- A robot's drum turns more than one revolution, so its end stop is a loose steel ring with a tab. A pin on the drum pushes the tab against fixed screw heads. This part carries the ring on the drum and lets it slide round.
- Datum: drum axis, and the top of the bearing under the drum, whose outer ring stands still.
- The drum's neck is 74 mm in diameter and 6 mm high, from the bearing up to a wider shoulder.
- Stop ring: 77.4 mm bore, 85 mm outside, 3 mm thick. It must run from 2 to 5 mm up.
- The pin hangs from the shoulder down to 2.5 mm, at 43 to 47 mm radius.
- The screw heads begin at 48.2 mm radius.
- At a stop, under the drive's peak torque, the ring presses sideways with about 110 N.
- No added lubricant.
- 200 a year.

The loose ring needs a dry sliding surface round the neck and another under it. A flanged acetal bush gives both, and all its faces are turned on one axis. Acetal runs on steel without grease.

The bush is 5.5 mm high and is pushed up against the drum's shoulder, which leaves 0.5 mm over the bearing's fixed ring. Its 1.5 mm flange then holds the stop ring at the required 2 mm. The flange is 92 mm across: wider than the ring it carries, yet 2.2 mm inside the screw heads. The pin's end stands 0.5 mm above it.

The bore is 73.8 mm, a 0.2 mm press on the neck, so the bush needs no fastener. The sleeve is 77 mm outside as turned and grows by about 0.2 mm when pressed on, which leaves the ring about 0.2 mm of play. The side load of 110 N over 77 × 3 mm is 0.5 MPa, little for acetal.

The part in build123d (millimetres):

```python
"""Stop ring bush. Here z = 0 is the top of its flange, 2 mm above the top of the bearing."""

from build123d import *

DRUM_NECK = (74, 6)
RING_BUSH_D, RING_FLANGE, RING_LIFT = 77, (92, 1.5), 2  # its plastic bush carries it clear of the main bearing
MOUTH_PRESS = 0.1


def half_section(outside, inside=(), start=0, edge=0.3):
    """The section of a turned piece, from steps of (diameter, up to z) that begin at z = start; its outer corners are broken by edge."""

    def stairs(steps):
        return [Vector(d / 2, z) for (d, top), low in zip(steps, (start, *(z for _, z in steps))) for z in (low, top)]

    path, points = stairs(outside) + stairs(inside or [(0, outside[-1][1])])[::-1], []
    for a, b, c in zip(path[-1:] + path, path, path[1:] + path[:1]):
        if edge and b.X and (b - a).cross(c - b).Z > 0 and min((b - a).length, (c - b).length) > 2.5 * edge:
            points += [b + (a - b).normalized() * edge, b + (c - b).normalized() * edge]
        else:
            points.append(b)
    with BuildSketch(Plane.XZ) as section:
        Polygon(*points, align=None)
    return section.sketch


top = DRUM_NECK[1] - RING_LIFT
with BuildPart() as p:
    revolve(half_section([(RING_FLANGE[0], 0), (RING_BUSH_D, top)], [(DRUM_NECK[0] - 2 * MOUTH_PRESS, top)], start=-RING_FLANGE[1], edge=0.2), Axis.Z)

result = p.part
```
